When a 13.2 g toy quadcopter drifts into a wall, this part keeps the wall off one 34 mm propeller, ideally up to 1 m/s. Measured from the floor on the motor's axis, the blades turn at 19.6 and the part goes on from below, by hand and removably, round a foot of four round-edged prongs, 2.1 wide, which reach 4.15 from the axis, or 4.65 on the side facing the craft's centre; that inner prong has a 0.15 mm barb ending at 5.6, with a stop above at 7.0, and from 7.0 up the body bulges on the outward side, from 4.7 there to 5.65 further up. The motor, 6 mm across, stands between the prongs. The next motors stand 36 mm away, nothing may reach more than 29 mm from the axis, and 800,000 are needed a year.

It must bend in a bump and spring over a barb, so it is PP, injection moulded with a bowl-shaped parting along the spokes and no slides.

The collar is 1.4 mm high and fills the space between barb and stop. Its seats grip the prongs by 0.03 mm, and the deeper one lets it go on one way only. The outer half is stout and carries the spokes; the inner half is a 0.8 mm bow that springs over the barb.

A 1.1 mm rail at 23 mm radius lies in the blade plane and covers the 130° that faces outward. Three spokes dip below the blades, 1.3 mm thick at the collar, where they bend most, and 0.95 mm further out.

The rail stands 5.45 mm off the blade tip, the spokes' upper ends about 1 mm less. Stopping 6.6 mJ even in 5.45 mm needs 0.44 N/mm, and as sloping cantilevers these spokes give less. So it fends off a slow drift, but at 1 m/s it folds into the blade.

The model, in build123d:

```python
"""Guard."""

from build123d import *

EDGE = 0.2
LEAD_IN = 0.3
PRONG_W = 2.1
PRONG_R = 4.15
PRONG_BLEND = 0.5
INNER_PRONG_R = 4.65
COLLAR_R, COLLAR_Z, COLLAR_H, COLLAR_BORE_R = 5, 5.6, 1.4, 3.3
COLLAR_TOP = COLLAR_Z + COLLAR_H
BOW_W, COLLAR_GRIP, KEY_PLAY = 0.8, 0.03, 0.1  # the collar's inner half is a slender bow, which springs over the barb
RAIL_R, RAIL_Z, RAIL_D, RAIL_SPAN, KNOB_D = 23, 19.3, 1.1, 130, 1.3
SPOKE_D = 0.95
SPOKE_ROOT_D = 1.3  # the spokes thicken toward the collar, where a bump bends them most
SPOKE_PATH = ((4.7, 6.3), (14.9, 11.3), (21.4, 18.8))  # radius, height


def prong_pairs(inner, outer, width):
    """In plan: the bar along the arm that ends in the inner and the outer prong, and the one across it."""
    with BuildSketch() as along, Locations(((outer - inner) / 2, 0)):
        RectangleRounded(inner + outer, width, PRONG_BLEND)
    with BuildSketch() as across:
        RectangleRounded(width, 2 * outer, PRONG_BLEND)
    return along.sketch, across.sketch


def spoke_path():
    """A spoke's centre line in (r, z): a long rising bow, then a short turn into the rail."""
    with BuildLine() as path:
        bow = ThreePointArc(*SPOKE_PATH)
        TangentArc(bow @ 1, (RAIL_R, RAIL_Z), tangent=bow % 1)
    return path.wire()


def collar():
    """Its outer half is stout and carries the spokes. Each prong has a round-cornered seat with a lead-in; the deeper one lets it go on one way only."""
    shift = INNER_PRONG_R - PRONG_R
    with BuildPart() as ring:
        with BuildSketch(Plane.XY.offset(COLLAR_Z)):
            SlotCenterPoint((-shift / 2, 0), (0, 0), 2 * COLLAR_R)
        extrude(amount=COLLAR_H)
        fillet(ring.edges().filter_by(Plane.XY), EDGE)
        with BuildSketch(Plane.XY.offset(COLLAR_Z)):
            with Locations((-shift, 0)):
                Circle(COLLAR_R - BOW_W)
            with Locations((COLLAR_GRIP - INNER_PRONG_R, 0)):
                Rectangle(PRONG_R - COLLAR_GRIP, 2 * COLLAR_R, align=(Align.MIN, Align.CENTER), mode=Mode.INTERSECT)
            Circle(COLLAR_BORE_R)
        extrude(amount=COLLAR_H, mode=Mode.SUBTRACT)
        for bar in prong_pairs(INNER_PRONG_R - COLLAR_GRIP, PRONG_R - COLLAR_GRIP, PRONG_W + KEY_PLAY):
            for z, height, flare in ((COLLAR_Z, COLLAR_H - LEAD_IN, 0), (COLLAR_TOP - LEAD_IN, LEAD_IN, 30)):
                with BuildSketch(Plane.XY.offset(z)):
                    add(bar)
                extrude(amount=height, taper=-flare, mode=Mode.SUBTRACT)
    return ring.part


path = Plane.XZ * spoke_path()
knee = path.edges()[0].length / path.length
with BuildPart() as spoke:
    for along, d in ((0, SPOKE_ROOT_D), (knee, SPOKE_D), (1, SPOKE_D)):
        with BuildSketch(Plane(path @ along, x_dir=(0, 1, 0), z_dir=path % along)):
            Circle(d / 2)
    sweep(path=path, multisection=True)
with BuildPart() as guard:
    with BuildSketch(Plane.XZ.rotated((0, 0, -RAIL_SPAN / 2))):
        with Locations((RAIL_R, RAIL_Z)):
            Circle(RAIL_D / 2)
    revolve(axis=Axis.Z, revolution_arc=RAIL_SPAN)
    with Locations((0, 0, RAIL_Z)), PolarLocations(RAIL_R, 2, -RAIL_SPAN / 2, RAIL_SPAN, endpoint=True):
        Sphere(KNOB_D / 2)
    with PolarLocations(0, 3, -RAIL_SPAN / 2, RAIL_SPAN, endpoint=True):
        add(spoke.part)
    add(collar())

result = guard.part
```
